This shell closes the underside of a 75 g quadcopter and is what it lands on. Datum, mm: midway between the rotor axes, at the top of the propeller hubs; y to the nose, z toward the floor.
- Upper shell: joint z 34; bosses 2.9 end at z 37, for 1.4 mm screws at (±14.6,72.5), (±19.8,14.6), (±33.5,−20.7), (±11.6,−43.3).
- Rotor axes (±72,66), (±70,−66); rear arms swept 43°. From each axis (outward, across): screws (11.6,0), (−9,±7); bush 4×2, z 42.3; gear 15 across; shaft end z 45.3; motor 7×20, −13 to −33, z 37.5, needs air; 3 mm lamp −45.5, z 35.2.
- Canopy screws (±17.3,49.2), (±19.4,−18.2) stay reachable.
- Button: disc 11 at (−5.1,13.2), neck 7 toward +x; foot 1.2 thick, holes 1.7 at (7.6,13.2±1.9).
- Aerial sleeve 4.6 at x −16.1, z 42.6; its plug, 2.4 across, passes at y 67.5.
- Transmitter top z 39.4, y 39; barometer y −2.7.
- Door pins 2, y −46, z 34; knuckle 14 wide.
- 50,000 a year; 1 m fall.

Landings and falls ask for a plastic that gives, so this is PP, injection moulded with 0.72 mm walls and parted at the joint.

The skin stays flat at z 39 and rises where something needs room: ridges over the motors, round caps over the gears, a vented cover over the transmitter and a holed dome for the barometer. A window of 8 × 12.2 mm bares each motor to the air. Small crush ribs press the cans into their seats, so closing the shell also fixes the motors.

Four hollow fins reach z 46 and keep the shaft ends 0.55 mm off a flat floor, once the shafts have sunk through their 0.15 mm of end float. Coring them avoids thick lumps in a thin skin.

The bush seats are 3.91 mm, a press fit for 4 mm bushes. The aerial snaps between two jaws, which stand over a window so that the core can shape them. The transmitter's cover is 23.6 mm wide, which leaves a groove of 0.8 mm between it and the inner jaw. With a cover of 25 mm the groove would be only 0.1 mm wide at its foot and 2.5 mm deep, too thin for the mould's steel. Two pegs pass through the button's foot and are heat-staked, which saves screws. Four open tubes lead a screwdriver to the canopy's screws. The aerial lies across the one at (−17.3,49.2) and must first be unsnapped and swung aside.

CAD program (build123d, mm):

```python
"""Belly shell."""

import functools
import math
from build123d import *

WALL = 0.72
DRAFT = 1.0
RIB_DRAFT = 0.6
FRONT_X, REAR_X, ROTOR_Y = 72, 70, 66
SWEEP = 43                                  # rear arms, aft of square
GUARD_TURN = 19                             # front guards, forward of their arms
SEAM = 34
BELLY = 39
BEVEL_W, BEVEL_H, SEAM_BREAK = 1.8, 2, 0.2
ROTORS = {"front left": (FRONT_X, ROTOR_Y, 0, GUARD_TURN, -70, 1),
          "front right": (-FRONT_X, ROTOR_Y, 180, 180 - GUARD_TURN, -45, -1),
          "rear left": (REAR_X, -ROTOR_Y, -SWEEP, -SWEEP, 3, -1),
          "rear right": (-REAR_X, -ROTOR_Y, 180 + SWEEP, 180 + SWEEP, -4, 1)}
ARMS = [Location((x, y, 0), (0, 0, arm)) for x, y, arm, *_ in ROTORS.values()]
POD = [(-22, 8.7), (6.3, 11.1), (15.5, 1.0)]                  # neck, shoulder, tip
NOSE_Y, TAIL_Y = 78.5, -49.3
NOSE = [(8.4, NOSE_Y), (18, ROTOR_Y + POD[0][1])]
WAIST = [(27.7, ROTOR_Y - POD[0][1]), (23.3, 47.2), (24.3, -3.4)]
TAIL = [(19.7, -35.4), (15.6, TAIL_Y)]
CLEAR_D = 1.7
COUNTERBORE_D = 3.7
BOSS_D = 2.9
CUP_D = 5.1
SCREW_SEAT = 37.7
BOSS_TOP = SCREW_SEAT - WALL
BODY_SCREWS = [(14.6, 72.5, 65), (19.8, 14.6, 0), (33.5, -20.7, 41), (11.6, -43.3, -16)]   # x, y, heading of the nearest wall
POD_SCREWS = [(11.6, 0, 0), (-9, 7, 95), (-9, -7, -95)]
CANOPY_SCREWS = [(17.3, 49.2), (19.4, -18.2)]
ACCESS_D = 4.6
MOTOR_D, MOTOR_L, MOTOR_Z, MOTOR_FACE = 7, 20, 37.5, -13
MOTOR_SEAT_D = MOTOR_D - 0.09               # the cradles and the belly's crush ribs squeeze the can, so that it holds its torque
BUSH_D = 4
BUSH_L = 2
BUSH_SEAT_D, BUSH_LIP_D = BUSH_D - 0.09, 2.7    # its seat, and the hole in the shoulder that it stops on
CAP_D, CAP_TOP, NUB_D, NUB_TOP = 17.5, 42, 6.5, 45.2
UPPER_BUSH = NUB_TOP - 0.9 - BUSH_L
RIDGE_HALF, RIDGE = 4.25, [(-8, 41.8), (-34, 41.8), (-54.5, 40.7)]     # u, crest
WINDOW_U, WINDOW_L, WINDOW_W = -20.5, 8, 12.2
FRONT_FIN_U, REAR_FIN_U, FIN_TOP = -31.3, -37, 46
FIN_ROOT, FIN_TIP = (13.4, 4.1), (7.6, 1.7)
LAMP_U, LAMP_Z, LAMP_HOLE_D = -45.5, 35.2, 3.5
LAMP_D = 3
CRADLES_U = (-15.5, -28)
CRADLE_T = 1.2
POCKET_HALF, POCKET_Y, POCKET_TOP = 11.8, (20, 50.5), 41.5     # leaves 0.8 for the mould's steel beside the aerial's clip
VENT_Y, VENT_PITCH, VENT_W, VENT_LENGTHS = 25.8, 3, 1.2, (8.6, 8, 7.3, 6.7, 4.9)
DOME_Y, DOME_D, DOME_TOP, DOME_HOLE_D, DOME_HOLE_R = -2.7, 17.6, 43.5, 2, 4.3
BUTTON, BUTTON_D, BUTTON_ROOT, BUTTON_NECK, SLIT = (-5.1, 13.2), 11, 5.2, 7, 0.6
BUTTON_ARM = BUTTON_ROOT - BUTTON[0]
BUTTON_PEGS = [(BUTTON_ARM + 2.4, 1.9), (BUTTON_ARM + 2.4, -1.9)]
PEG_D = 1.5
PEG_HEAD = (2.7, 0.7)
BUTTON_FOOT = 1.2
AERIAL_X, AERIAL_Z, AERIAL_D, AERIAL_ENTRY_Y, CLIP_Y, CLIP_TOP = -16.1, 42.6, 4.6, 67.5, (25, 34.5), 45
CLIP_LIP = AERIAL_Z + 1.45
AERIAL_HOLE = (2.5, 3.2)                    # passes the U.FL plug
DIMPLE_D, DIMPLE, CAP_DIMPLE_U = 0.9, (25.4, -23.6), -7.2
HINGE_Y, HINGE_PIN_D, NOTCH_HALF, NOTCH_Y = -46, 2, 7.3, -40.7
VTX = (16, 18, 3)
VTX_Y = 39
VTX_Z = 36.4


def slope(degrees):
    return math.tan(math.radians(degrees))


def mirrored(half):
    """A whole outline from its +x half."""
    return [*half, *((-x, y) for x, y in reversed(half))]


def both_sides(points):
    return [(side * x, y) for x, y, *_ in points for side in (1, -1)]


def in_arm(arm, u, v, z=0.0):
    return tuple((arm * Pos(u, v, z)).position)


def inset(points, by):
    """The outline moved inward by that much, with sharp corners."""
    turn = math.copysign(1, sum(a[0] * b[1] - a[1] * b[0] for a, b in zip(points, points[1:] + points[:1])))
    moved = []
    for before, here, after in zip(points[-1:] + points[:-1], points, points[1:] + points[:1]):
        a, b = (Vector(p[1] - q[1], q[0] - p[0]).normalized() * turn for p, q in ((before, here), (here, after)))
        moved.append(tuple(Vector(*here) + (a + b) * (by / (1 + a.dot(b))))[:2])
    return moved


def stacked(levels):
    """A loft with flat facets through parallel outlines at their heights: [(z, points), ...]."""
    rings = [[(x, y, z) for x, y in points] for z, points in levels]
    facets = [(a[k - 1], a[k], b[k], b[k - 1]) for a, b in zip(rings, rings[1:]) for k in range(len(a))]
    return Solid(Shell([Face(Wire.make_polygon(corners)) for corners in (rings[0], *facets, rings[-1])]))


def rib(x0, x1, y0, y1, root, tip, draft=RIB_DRAFT):
    """A block that narrows by its draft from the height root to the height tip."""
    corners = [(x0, y0), (x1, y0), (x1, y1), (x0, y1)]
    return stacked([(root, corners), (tip, inset(corners, abs(tip - root) * slope(draft)))])


def turned(*profile):
    """A body of revolution about z from (diameter, z) steps."""
    with BuildPart() as body:
        with BuildSketch(Plane.XZ):
            with BuildLine():
                Polyline((0, profile[0][1]), *((d / 2, z) for d, z in profile), (0, profile[-1][1]), close=True)
            make_face()
        revolve(axis=Axis.Z)
    return body.part


def post(d, tip, root, draft=RIB_DRAFT):
    """A round post or core pin, d across at its tip and thicker toward its root."""
    return turned((d, tip), (d + 2 * abs(root - tip) * slope(draft), root))


def along_motor(d, u0, u1):
    with BuildPart() as body:
        with BuildSketch(Plane.YZ.offset(u0)):
            with Locations((0, MOTOR_Z)):
                Circle(d / 2)
        extrude(amount=u1 - u0)
    return body.part


def frame_outline():
    pod = [*POD, *((u, -v) for u, v in reversed(POD))]
    front, rear = ([in_arm(ARMS[k], u, v)[:2] for u, v in pod] for k in (0, 2))
    return mirrored([*NOSE, *front, *WAIST, *rear, *TAIL])


def frame_half(face, depth=0.0):
    """The half of the frame from the seam to that flat face, or the room that lies depth under its skin."""
    way, outline = math.copysign(1, face - SEAM), frame_outline()
    lean = math.degrees(math.atan(BEVEL_W / BEVEL_H))
    knee = face - way * (BEVEL_H + depth * slope(lean / 2))
    rim = [(SEAM - way * bool(depth), depth)] if depth or way > 0 else [(SEAM, SEAM_BREAK), (SEAM - SEAM_BREAK, 0)]
    levels = [*rim, (knee, depth + abs(knee - rim[-1][0]) * slope(DRAFT)), (face - way * depth, BEVEL_W + depth * slope(45 - lean / 2))]
    return stacked([(z, inset(outline, by)) for z, by in levels])


def frame_screws():
    """The place of each screw that joins the shells, its x toward the nearest wall."""
    body = [Location((side * x, y, 0), (0, 0, a if side > 0 else 180 - a)) for x, y, a in BODY_SCREWS for side in (1, -1)]
    return body + [arm * Location((u, v, 0), (0, 0, a)) for arm in ARMS for u, v, a in POD_SCREWS]


FRAME_SCREWS = frame_screws()
FINS = [arm * Location((FRONT_FIN_U, 0, 0), (0, 0, 90)) for arm in ARMS[:2]] + [arm * Pos(REAR_FIN_U, 0) for arm in ARMS[2:]]


def ridge(stations, half, foot):
    """The round back over a motor and its leads."""
    with BuildPart() as body:
        for u, crest in stations:
            with BuildSketch(Plane.YZ.offset(u)):
                with BuildLine():
                    ThreePointArc((-half, foot), (0, crest), (half, foot))
                    Polyline((half, foot), (half, foot - 0.3), (-half, foot - 0.3), (-half, foot))
                make_face()
        loft(ruled=True)
    return body.part


def landing_fin():
    with BuildPart() as fin:
        for z, (length, thickness) in ((BELLY - 0.3, FIN_ROOT), (FIN_TOP, FIN_TIP)):
            with BuildSketch(Plane.XY.offset(z)):
                RectangleRounded(length, thickness, 0.6)
        loft(ruled=True)
        with BuildSketch(Plane.XZ):
            with Locations((0, FIN_TOP - 10)):
                RectangleRounded(FIN_TIP[0] + 2.6, 20, 3.2)
            with Locations((0, FIN_TOP - 10)):
                Rectangle(FIN_ROOT[0] + 2, 14)
        extrude(amount=FIN_ROOT[1], both=True, mode=Mode.INTERSECT)
    return fin.part


def belly_room(depth):
    """What lies that deep under the skin of the belly shell: at WALL, its hollow."""
    extra = WALL - depth
    with BuildPart() as room:
        add(frame_half(BELLY, depth))
        low = BELLY - WALL - 0.2
        with Locations(*ARMS):
            add(turned((CAP_D - 2 * depth, low), (CAP_D - 2 * depth - 0.1, CAP_TOP - depth)))
            add(along_motor(MOTOR_D + 2 * extra, MOTOR_FACE - MOTOR_L - 0.2 - extra, -CAP_D / 2 + 2.5))
            add(ridge([(MOTOR_FACE - MOTOR_L, RIDGE[1][1] - depth - 0.2), (RIDGE[2][0] + depth, RIDGE[2][1] - depth)], 3.2 + extra, low + extra))
        with Locations((0, DOME_Y)):
            add(turned((DOME_D - 2 * depth, low), (DOME_D - 1.2 - 2 * depth, DOME_TOP - depth)))
        add(rib(-POCKET_HALF + depth, POCKET_HALF - depth, POCKET_Y[0] + depth, POCKET_Y[1] - depth, low, POCKET_TOP - depth, 3))
    return room.part


def fin_core(grow=0.0):
    """The hollow in a landing fin."""
    return stacked([(z, inset(mirrored([(a, -b), (a, b)]), -grow)) for z, a, b in ((BELLY - WALL - 0.1, 5.2, 1.2), (FIN_TOP - 2.8 + grow, 3.7, 0.5))])


def clip_gap():
    """The room between the jaws of the aerial's clip, over a window for the core."""
    r = AERIAL_D / 2
    jaw = [(r + 0.06, BELLY - WALL - 0.1), (r + 0.02, AERIAL_Z + 0.3), (r - 0.32, CLIP_LIP - 0.1), (r - 0.32, CLIP_LIP + 0.1), (r + 0.4, CLIP_TOP + 0.1)]
    with BuildPart() as gap:
        with BuildSketch(Plane.XZ.offset(0.1 - CLIP_Y[0])):
            with BuildLine():
                Polyline(*((AERIAL_X + x, z) for x, z in mirrored(jaw)), close=True)
            make_face()
        extrude(amount=CLIP_Y[1] - CLIP_Y[0] + 0.2, dir=(0, 1, 0))
    return gap.part


def hinge_cheeks(root, tip):
    """The two walls beside the door's knuckle, which hold its pins."""
    return [rib(*sorted((side * (NOTCH_HALF - 1), side * (NOTCH_HALF + 1.9))), TAIL_Y + 0.4, NOTCH_Y - 0.5, root, tip) for side in (1, -1)]


def hinge_seats():
    with BuildPart() as seats:
        with BuildSketch(Plane.YZ):
            with Locations((HINGE_Y, SEAM)):
                Circle(HINGE_PIN_D / 2 + 0.1)
        extrude(amount=NOTCH_HALF + 2, both=True)
    return seats.part


@functools.cache
def make_belly_shell(staked=True):
    """The shell with the heads of its pegs formed; staked=False gives the straight pegs that the mould makes."""
    skin, room, fin = frame_half(BELLY), belly_room(WALL), landing_fin()
    with BuildPart() as inner:                                  # all that hangs inside
        with Locations(*FRAME_SCREWS):
            add(post(CUP_D, BOSS_TOP - 0.5, BELLY))
        with Locations(*both_sides(CANOPY_SCREWS)):
            add(post(ACCESS_D + 1.6, BOSS_TOP, BELLY))
        with Locations(*(arm * Pos(LAMP_U, 0) for arm in ARMS)):
            add(post(LAMP_HOLE_D + 1.3, LAMP_Z + 1.2, CAP_TOP))    # collars that shut the lamps in over their holders
        add(hinge_cheeks(BELLY, SEAM))
        add(rib(-BODY_SCREWS[3][0], BODY_SCREWS[3][0], NOTCH_Y - 1, NOTCH_Y + 1.4, BELLY, BELLY - 1.6))    # the open door stops on this bar
        add(belly_room(WALL / 2), mode=Mode.INTERSECT)
    with BuildPart() as shell:
        add(skin)
        # Ridges, gear caps and landing fins
        with Locations(*ARMS):
            add(ridge(RIDGE, RIDGE_HALF, BELLY))
            add(turned((CAP_D + 0.1, BELLY - 0.3), (CAP_D, CAP_TOP - 0.3), (CAP_D - 0.6, CAP_TOP), (NUB_D + 0.5, CAP_TOP), (NUB_D, CAP_TOP + 0.3),
                       (NUB_D - 0.1, NUB_TOP - 0.8), (NUB_D - 0.6, NUB_TOP - 0.25), (NUB_D - 1.6, NUB_TOP)))
            with Locations((LAMP_U, RIDGE_HALF), (LAMP_U, -RIDGE_HALF)):
                add(turned((2.3, BELLY - 0.3), (2.2, BELLY + 0.5), (1.4, BELLY + 0.9)))
        with Locations(*FINS):
            add(fin)
        # Dome over the barometer, clip of the aerial; the transmitter's vented cover is moulded in one with the shell
        add(rib(-POCKET_HALF, POCKET_HALF, *POCKET_Y, BELLY - 0.3, POCKET_TOP, 3))
        with Locations((0, DOME_Y)):
            add(turned((DOME_D + 1, BELLY - 0.3), (DOME_D + 1, BELLY), (DOME_D - 0.2, BELLY + 0.6), (DOME_D - 1.1, DOME_TOP - 0.3), (DOME_D - 1.7, DOME_TOP)))
        add(rib(AERIAL_X - AERIAL_D / 2 - 1.2, AERIAL_X + AERIAL_D / 2 + 1.2, *CLIP_Y, BELLY - 0.3, CLIP_TOP))
        for y in (CLIP_Y[0] - 4, CLIP_Y[1] + 4):
            add(rib(AERIAL_X - 1.2, AERIAL_X + 1.2, y - 0.4, y + 0.4, BELLY - 0.3, AERIAL_Z - AERIAL_D / 2))
        # Hollow
        add(room, mode=Mode.SUBTRACT)
        with Locations(*FINS):
            add(fin_core(), mode=Mode.SUBTRACT)
        add(inner.part)
        for x in (-5.5, 5.5):
            add(rib(x - 0.4, x + 0.4, VTX_Y - 4, VTX_Y + 2, POCKET_TOP - 0.5, VTX_Z + VTX[2]))    # holds the transmitter down
        with Locations(*(arm * Pos(u, 0) for arm in ARMS for u in CRADLES_U)):                    # crush ribs press the motors into their cradles
            add(rib(-CRADLE_T / 2, CRADLE_T / 2, -0.4, 0.4, MOTOR_Z + MOTOR_D / 2 + 0.3, MOTOR_Z + MOTOR_SEAT_D / 2))
        add(clip_gap(), mode=Mode.SUBTRACT)
        # Opening for the power button, and the pegs that are heat-staked over its foot
        with BuildSketch(Plane.XY.offset(BELLY - WALL - 0.1)):
            with Locations(BUTTON):
                Circle(BUTTON_D / 2 + SLIT)
                Rectangle(BUTTON_ARM, BUTTON_NECK + 2 * SLIT, align=(Align.MIN, Align.CENTER))
        extrude(amount=WALL + 0.2, mode=Mode.SUBTRACT)
        with Locations(BUTTON), Locations(*BUTTON_PEGS):
            foot, (head_d, head_h) = BELLY - WALL - BUTTON_FOOT, PEG_HEAD
            end = [(head_d, foot - head_h), (head_d, foot)] if staked else [(PEG_D - 0.1, foot - head_h * (head_d / (PEG_D - 0.05)) ** 2)]
            add(turned(*end, (PEG_D, foot), (PEG_D, BELLY - 0.4)))
        # Motor windows and the slots beside each pinion
        with BuildSketch(Plane.XY.offset(BELLY - WALL - 0.3)):
            with Locations(*ARMS):
                with Locations((WINDOW_U, 0)):
                    Rectangle(WINDOW_L, WINDOW_W)
                with Locations((-12, 2.7), (-12, -2.7)):
                    Rectangle(4, 1.3)
                with Locations((-10.1, 2.6), (-10.1, -2.6)):
                    Rectangle(1.8, 3.4)
        extrude(amount=CAP_TOP - BELLY + 2, mode=Mode.SUBTRACT)
        # Vents, and the slits round the cover
        with BuildSketch(Plane.XY.offset(POCKET_TOP - WALL - 0.1)):
            for k, length in enumerate(VENT_LENGTHS):
                with Locations((0, VENT_Y + k * VENT_PITCH)):
                    Rectangle(length, VENT_W)
            edge, near = POCKET_HALF - WALL - 0.2, POCKET_Y[0] + WALL + 0.5
            for side in (1, -1):
                with BuildLine():
                    Polyline(*((side * x, y) for x, y in ((5.3, near), (edge, near), (edge, POCKET_Y[1] - 1.2), (edge - SLIT, POCKET_Y[1] - 1.2),
                                                          (edge - SLIT, near + VENT_W), (5.3, near + VENT_W))), close=True)
                make_face()
        extrude(amount=2, dir=(0, 0, 1), mode=Mode.SUBTRACT)
        with BuildSketch(Plane.XY.offset(DOME_TOP - WALL - 0.1)):
            with Locations((0, DOME_Y)):
                Circle(DOME_HOLE_D / 2)
                with PolarLocations(DOME_HOLE_R, 6, 30):
                    Circle(DOME_HOLE_D / 2)
        extrude(amount=2, mode=Mode.SUBTRACT)
        # Dimples at the roots of the rear arms and in the gear caps
        with Locations(*(Pos(x, y, BELLY) for x, y in both_sides([DIMPLE])), *(arm * Pos(CAP_DIMPLE_U, 0, CAP_TOP) for arm in ARMS)):
            add(turned((DIMPLE_D - 0.3, -0.2), (DIMPLE_D, 0)), mode=Mode.SUBTRACT)
        # Holes: screws, access to the canopy's screws, lamps, bush seats, aerial
        with Locations(*FRAME_SCREWS):
            add(turned((BOSS_D + 0.5, BOSS_TOP - 0.5), (BOSS_D + 0.2, BOSS_TOP), (CLEAR_D, BOSS_TOP), (CLEAR_D, SCREW_SEAT),
                       (COUNTERBORE_D - 0.1, SCREW_SEAT), (COUNTERBORE_D, BELLY + 0.1)), mode=Mode.SUBTRACT)
        with Locations(*both_sides(CANOPY_SCREWS)):
            add(post(ACCESS_D, BELLY + 0.1, SEAM), mode=Mode.SUBTRACT)
        with Locations(*ARMS):
            add(turned((BUSH_D + 1.1, CAP_TOP - WALL), (BUSH_D + 0.9, CAP_TOP), (BUSH_SEAT_D, UPPER_BUSH + 0.2), (BUSH_SEAT_D, UPPER_BUSH + BUSH_L),
                       (BUSH_LIP_D, UPPER_BUSH + BUSH_L), (BUSH_LIP_D, NUB_TOP)), mode=Mode.SUBTRACT)
            with Locations((LAMP_U, 0)):
                add(turned((LAMP_D + 0.9, LAMP_Z + 1.2), (LAMP_D + 0.3, LAMP_Z + 1.6), (LAMP_D + 0.25, BELLY), (LAMP_HOLE_D, BELLY + 0.2), (LAMP_HOLE_D + 0.1, CAP_TOP)),
                    mode=Mode.SUBTRACT)
        with BuildSketch(Plane.XY.offset(BELLY - WALL - 0.1)):
            with Locations((AERIAL_X, AERIAL_ENTRY_Y)):
                RectangleRounded(*AERIAL_HOLE, 0.6)
        extrude(amount=WALL + 0.2, mode=Mode.SUBTRACT)
        # Notch and seats for the door
        add(rib(-NOTCH_HALF - 0.06, NOTCH_HALF + 0.06, TAIL_Y - 2, NOTCH_Y, SEAM - 0.1, BELLY + 0.1), mode=Mode.SUBTRACT)
        add(hinge_seats(), mode=Mode.SUBTRACT)
    return shell.part


result = make_belly_shell()
```
